The canopy covers the hatch of a model aircraft's pod and comes off by hand for every battery change. 4,000 are needed a year.

Coordinates in mm: x aft from the nose, y from the centreline, z up.

- Its lower edge meets the pod on an arc through (x 10, z 169), (128, 187.5) and (241, 197), then rises through (262, 235) to (304, 270).
- Outside, it continues the pod: half width 41 at z 187 and crown 219 at x 115; 45.5 at z 197 and crown 248 at x 200.
- The hatch inside that edge runs from x 90 to 274. Its half width is 33 at x 90 and 38.5 from x 130 to 250.
- Three spring hooks, 10 wide, hold it at the hatch's edge: one at x 90 and one each side at x 222. Each needs a glue face from 11 to 20 above the edge.
- Squeezing the sides must free the two side hooks.
- Air lifts it with about 5 N.

The canopy must flex when squeezed, yet keep its shape in the airstream and return to the same place. I mould it in ABS with a 1.1 mm wall. It is open below, so it draws off a plain core.

A wall that thin over a 90 mm width needs support. Two arches, 0.9 mm thick at their ends and 7 mm deep at the crown, cross it at x 99 and 213. Their ends reach 4 mm below the edge, inside the hatch, with 0.15 mm of play each side at the rear arch and 0.2 mm at the front one. They locate the canopy sideways, so the hooks only have to hold it down.

Three ribs, about 11.5 mm wide, hang from the roof and end 11 mm above the edge. They give the hooks their glue faces and leave the lower part of each hook free to spring. The canopy's edge stands 0.1 mm clear of the pod's.

The part in FreeCAD (millimetres):

```python
"""Canopy."""

import math
import FreeCAD as App
import Part
from FreeCAD import Vector

WALL, CANOPY_WALL = 0.9, 1.1
FRAMES = [
    (0, 148, 4, 149, 5, 150, 4.5, 151, 152.5),
    (7, 145.5, 9.5, 147.5, 12, 150, 10, 153, 160),
    (20, 139, 17, 143, 20.5, 150, 17, 160, 171),
    (40, 126, 25, 131, 29, 150, 24, 171, 184),
    (70, 106, 32, 115, 37.5, 149, 32.5, 180, 200),
    (115, 100, 42, 114, 45, 148, 41, 187, 219),
    (160, 96, 46, 113, 48.5, 148, 44.5, 193, 236),
    (200, 94, 46.5, 113, 49.5, 149, 45.5, 197, 248),
    (250, 92, 44.5, 112, 49, 152, 44.5, 203, 259),
    (290, 91, 41.5, 111, 46.5, 159, 41.5, 213, 263.5),
    (350, 91, 37, 110, 42, 178, 37, 227, 266),
    (420, 91.5, 31.5, 109, 35, 200, 31, 239, 269.5),
    (480, 92, 28, 108, 28.5, 212, 25.5, 254, 277),
    (545, 93, 26, 107, 24.5, 220, 21, 267, 287),
    (620, 94, 25, 106, 25, 200, 21, 240, 262),
    (750, 95, 23.5, 106, 23.5, 165, 20, 185, 205),
    (940, 96, 19, 106, 19, 150, 17, 165, 180),
    (1020, 96, 19, 106, 19, 150, 17, 165, 180),
    (1065, 97, 16.5, 106, 16.5, 150, 15, 165, 180),
    (1115, 100, 13, 107, 13, 150, 12, 165, 180),
]
SILL = [(10, 169), (128, 187.5), (241, 197)]  # the canopy's lower edge
CANOPY_REAR = [(262, 235), (304, 270)]  # its rear edge, upward from the sill
HATCH = [(90, 33), (130, 38.5), (250, 38.5), (274, 21)]  # x, half width
SEAT_PLAY = 0.1
CATCH_X = 222
CATCH_W = 10
CATCH_FREE = 11
ARCHES, ARCH_T, ARCH_DEEP, ARCH_PEG, ARCH_PLAY = (99, 213), 0.9, 7, 4, 0.15  # ribs across the canopy, whose ends locate it in the hatch


def tan(degrees):
    return math.tan(math.radians(degrees))


def steps(start, end, count):
    return [start + (end - start) * k / (count - 1) for k in range(count)]


def eased(rows, at):
    """The row at that station, on curves that pass through the given rows and never overshoot them."""
    k = max(0, min(sum(r[0] <= at for r in rows), len(rows) - 1) - 1)
    rates = [[(v - u) / (b[0] - a[0]) for u, v in zip(a, b)] for a, b in zip(rows, rows[1:])]
    slopes = [[2 * p * q / (p + q) if p * q > 0 else 0 for p, q in zip(rates[max(i - 1, 0)], rates[min(i, len(rates) - 1)])] for i in (k, k + 1)]
    h = rows[k + 1][0] - rows[k][0]
    t = (at - rows[k][0]) / h
    return [(1 + 2 * t) * (1 - t) ** 2 * a + t * (1 - t) ** 2 * h * p + t * t * (3 - 2 * t) * b + t * t * (t - 1) * h * q for a, b, p, q in zip(rows[k], rows[k + 1], *slopes)]


def between(a, b, at):
    """The row at that station on the straight line through two rows."""
    return [u + (v - u) * (at - a[0]) / (b[0] - a[0]) for u, v in zip(a, b)]


def spline(points):
    curve = Part.BSplineCurve()
    curve.interpolate(Points=points, Parameters=[float(k) for k in range(len(points))])
    return curve


def outline(points, corners):
    """A closed outline that is smooth from each corner (a place in the list) to the next."""
    ring = [*points, *points]
    runs = [ring[a:b + 1] for a, b in zip(corners, [*corners[1:], corners[0] + len(points)])]
    return Part.Wire([(Part.LineSegment(*run) if len(run) == 2 else spline(run)).toShape() for run in runs])


def inset(rings, wall):
    """Sections of the surface that lies one wall inside the given sections."""
    inner = []
    for i, ring in enumerate(rings):
        before, after = rings[max(i - 1, 0)], rings[min(i + 1, len(rings) - 1)]
        axis = sum((p.cross(q) for p, q in zip(ring, [*ring[1:], ring[0]])), Vector()).normalize()
        inner.append([])
        for j, p in enumerate(ring):
            coming, going = (p - ring[j - 1]).normalize(), (ring[(j + 1) % len(ring)] - p).normalize()
            inward, along = axis.cross(coming + going).normalize(), after[j] - before[j]
            inner[-1].append(p + inward * (wall * math.hypot(1, along.dot(inward) / along.dot(axis))))
    return inner


def wedge(x0, x1, y0, y1, z0, z1, draft=1.0):
    """A block that narrows from z0 to z1."""
    d = abs(z1 - z0) * tan(draft)
    (x0, x1), (y0, y1) = sorted((x0, x1)), sorted((y0, y1))
    ends = []
    for z, e in ((z0, 0), (z1, d)):
        points = [Vector(x0 + e, y0 + e, z), Vector(x1 - e, y0 + e, z), Vector(x1 - e, y1 - e, z), Vector(x0 + e, y1 - e, z)]
        ends.append(outline(points, [0, 1, 2, 3]))
    return Part.makeLoft(ends, True, True)


def hollow(outer, inner):
    """The outer body with the inner one as a closed room in it."""
    room = inner.Shells[0]
    room.reverse()
    return Part.Solid(Part.Compound([outer.Shells[0], room]))


def bezier(a, b, c, d, count):
    return [tuple((1 - t) ** 3 * p + 3 * t * (1 - t) ** 2 * q + 3 * t * t * (1 - t) * r + t ** 3 * s for p, q, r, s in zip(a, b, c, d)) for t in steps(0, 1, count)]


def frame(x):
    """Points round the fuselage at x: belly, flank, side and crown."""
    _, keel, bilge_y, bilge_z, chine_y, chine_z, y, z, crown = eased(FRAMES, x)
    corner = y + (y - chine_y) / (z - chine_z) * (crown - z) * 0.8
    belly = bezier((0, keel), (0.45 * bilge_y, keel), (0.85 * bilge_y, keel + 0.25 * (bilge_z - keel)), (bilge_y, bilge_z), 6)
    top = bezier((y, z), (y + 0.69 * (corner - y), z + 0.55 * (crown - z)), (0.58 * corner, crown), (0, crown), 7)
    half = [*belly, (chine_y, chine_z), *top]
    return [Vector(x, a, b) for a, b in half] + [Vector(x, -a, b) for a, b in half[-2:0:-1]]


FRAME_CORNERS = [5, 6, 7, 19, 20, 21]


def hull(wall=0.0):
    """Pod, canopy and boom as one body; with a wall, the room in it."""
    stations = [1.5 * wall, 4.5, 8, 13, 20, 29, 40, 52, 66, 82, *range(100, 580, 24), *range(590, 1116, 35)]
    rings = [frame(x) for x in stations]
    sections = [outline(ring, FRAME_CORNERS) for ring in (inset(rings, wall) if wall else rings)]
    return Part.makeLoft(sections, True, False, False, 8)


def canopy_cut(lower=0.0):
    """All that lies over the sill and ahead of the canopy's rear edge."""
    corner = Vector(SILL[2][0] + 0.6 * lower, -70, SILL[2][1] - 0.95 * lower)
    sill = [*(Vector(x, -70, z - lower) for x, z in SILL[:2]), corner]
    rear = [corner, *(Vector(x + 0.75 * lower, -70, z - 0.66 * lower) for x, z in CANOPY_REAR)]
    top = [rear[-1], Vector(CANOPY_REAR[1][0], -70, 290), Vector(SILL[0][0], -70, 290), sill[0]]
    curves = [Part.Arc(*sill), Part.Arc(*rear), *(Part.LineSegment(a, b) for a, b in zip(top, top[1:]))]
    return Part.Face(Part.Wire([c.toShape() for c in curves])).extrude(Vector(0, 140, 0))


def sill_z(x):
    circle = Part.Circle(*(Vector(a, b, 0) for a, b in SILL))
    return circle.Center.y + math.sqrt(circle.Radius ** 2 - (x - circle.Center.x) ** 2)


CATCHES = [
    App.Placement(Vector(HATCH[0][0] + 0.03, 0, sill_z(HATCH[0][0])), App.Rotation(Vector(0, 0, 1), 180)),
    *(App.Placement(Vector(CATCH_X, side * (HATCH[1][1] - 0.03), sill_z(CATCH_X) - 0.3), App.Rotation(Vector(0, 0, 1), 90 * side)) for side in (1, -1)),
]


def canopy_ribs(room):
    rib = wedge(-0.25, 1.55, -CATCH_W / 2 - 1, CATCH_W / 2 + 1, CATCH_FREE + 40, CATCH_FREE, 0.5)
    return [rib.transformed(place.toMatrix()).common(room) for place in CATCHES]


def canopy_arch(x, room):
    """A rib across the canopy. Its ends reach down inside the hatch's edges."""
    sill, edge = sill_z(x), min(between(*HATCH[:2], x - ARCH_T)[1], HATCH[1][1]) - ARCH_PLAY
    foot, crown = sill - ARCH_PEG, eased(FRAMES, x)[-1] - CANOPY_WALL - ARCH_DEEP
    plate = wedge(x - ARCH_T / 2, x + ARCH_T / 2, -60, 60, foot, 270, -0.55)
    arch = plate.common(room).common(canopy_cut(-SEAT_PLAY))

    points = [(1.5 - edge, foot), (edge - 1.5, foot), (edge - 0.02, sill - 1.5), (edge, sill + 1), (-edge, sill + 1), (0.02 - edge, sill - 1.5)]
    pegs = Part.Face(outline([Vector(x - 2, y, z) for y, z in points], list(range(6)))).extrude(Vector(4, 0, 0))
    arch = arch.fuse(plate.common(pegs)).removeSplitter()

    centre = Vector(x, 0, foot - 3)
    side, low = centre + Vector(0, edge - ARCH_PEG, 0), centre - Vector(0, 0, crown - foot + 3)
    major, minor = sorted((side, low), key=centre.distanceToPoint, reverse=True)
    opening = Part.Face(Part.Wire([Part.Ellipse(major, minor, centre).toShape()]))
    for way in (2, -2):
        arch = arch.cut(opening.extrude(Vector(way, 0, 0)))
    return arch


# the room under the canopy is closed behind its rear edge
inner = hull(CANOPY_WALL).common(Part.makeBox(CANOPY_REAR[1][0] + 20, 200, 400, Vector(0, -100, 0)))
canopy = hollow(hull(), inner).common(canopy_cut(-SEAT_PLAY))

room = hull(WALL)
canopy = canopy.multiFuse([*canopy_ribs(room), *(canopy_arch(x, room) for x in ARCHES)]).removeSplitter()

result = canopy
Part.show(result)
```
